Four of these hold a loaded drone off the ground, one under each arm, and each takes 108 N upward when it is set down hard on stone or grass. The arm above is a flat bar 18 mm wide whose underside must stand 75 mm high, with two 3.2 mm holes 11 mm to each side of the leg's middle along the arm; M3 screws from above reach 4 mm below it. Customers will break some, so it must come off with hand tools, and 20,000 are needed a year.

A V along the arm carries the landing load almost straight down its two limbs: 54 N each, with little bending. It is 63 mm wide at the arm and 24 mm at the foot, and the open middle saves weight.

PA6-GF30 is stiff and takes knocks. At 10 mm thick a solid moulding would sink and cool slowly, so the inboard face is cored 8 mm deep. That leaves a 2 mm outer skin, 2 mm edges and 1.4 mm cross ribs, and the smooth side faces outward.

A bar 4.2 mm deep joins the limbs under the arm. Holes of 4 mm take M3 inserts, which bear repeated changes better than threads cut in plastic. The bar is open beneath, so cable ties can go round it and the arm and share the load if an insert pulls.

The mould parts in the leg's middle plane, and one slide forms the top face with its holes.

The part in CadQuery (millimetres):

```python
"""Leg. A plain V with a thin bar across its top, which takes two inserts and the ties. y runs outboard."""

import cadquery as cq

ARM_Z = 75
INSERT_HOLE = 4
DRAFT = 1
LEG_T = 10
LEG_TOP = 63
LEG_FOOT = 24
LIMB = 10.5
SOLE = 12
BAR_H = 4.2
LEG_SCREW = 11
LEG_WALL, LEG_RIB, LEG_RIBS = 2, 1.4, (SOLE - 2.6, 30, 51)  # the inboard face is cored between ribs


def outline(points):
    """A closed figure through the points."""
    return cq.Sketch().polygon([*points, points[0]])


def drafted(sketch, start, end, lean=DRAFT):
    """A prism from the height start to end, which narrows by its draft on the way."""
    return cq.Workplane("XY").placeSketch(sketch).extrude(end - start, taper=lean).translate((0, 0, start))


def half_width(z, inset=0):
    """Half the width of the V at a height."""
    return LEG_FOOT / 2 + (LEG_TOP - LEG_FOOT) / 2 * z / ARM_Z - inset


def vee(z0, z1, inset=0):
    """The V between two heights, seen from the side."""
    a, b = (half_width(z, inset) for z in (z0, z1))
    return outline([(-a, z0), (a, z0), (b, z1), (-b, z1)])


def leg_pockets():
    """What the core hollows, from the inboard face."""
    outer_inset, inner_inset = LEG_WALL + 0.2, LIMB - LEG_WALL - 0.1
    sole = vee(LEG_WALL + 0.2, LEG_RIBS[0] - LEG_RIB / 2, outer_inset)
    floors = [z + LEG_RIB / 2 for z in LEG_RIBS]
    roofs = [z - LEG_RIB / 2 for z in LEG_RIBS[1:]] + [ARM_Z - LEG_WALL]
    limbs = [
        outline([
            (half_width(z0, inner_inset), z0),
            (half_width(z0, outer_inset), z0),
            (half_width(z1, outer_inset), z1),
            (half_width(z1, inner_inset), z1),
        ])
        for z0, z1 in zip(floors, roofs)
    ]
    pockets = [
        drafted(face.vertices().fillet(0.8).reset(), LEG_T / 2, LEG_WALL - LEG_T / 2)
        .rotate((0, 0, 0), (1, 0, 0), 90)
        for face in [sole, *limbs]
    ]
    return pockets + [pocket.mirror("YZ") for pocket in pockets[1:]]


outer = vee(0, ARM_Z + 2).vertices("<Y").fillet(4).reset()
window = (
    vee(SOLE, ARM_Z - BAR_H, LIMB)
    .vertices("<Y").fillet(3).reset()
    .vertices(">Y").fillet(0.8).reset()
)
half = (
    drafted(outer, 0, LEG_T / 2)
    .cut(drafted(window, LEG_T / 2, 0))
    .faces(">Z").edges().chamfer(0.6)
)

p = half.rotate((0, 0, 0), (1, 0, 0), 90).mirror("XZ", union=True)
top = cq.Workplane("XY", origin=(0, 0, ARM_Z))
p = p.cut(top.box(2 * LEG_TOP, 2 * LEG_T, 10, centered=(True, True, False)))
for pocket in leg_pockets():
    p = p.cut(pocket)
p = p.cut(
    top.pushPoints([(side * LEG_SCREW, 0) for side in (-1, 1)])
    .circle(INSERT_HOLE / 2)
    .extrude(-(BAR_H + 1), combine=False)
)

result = p
```
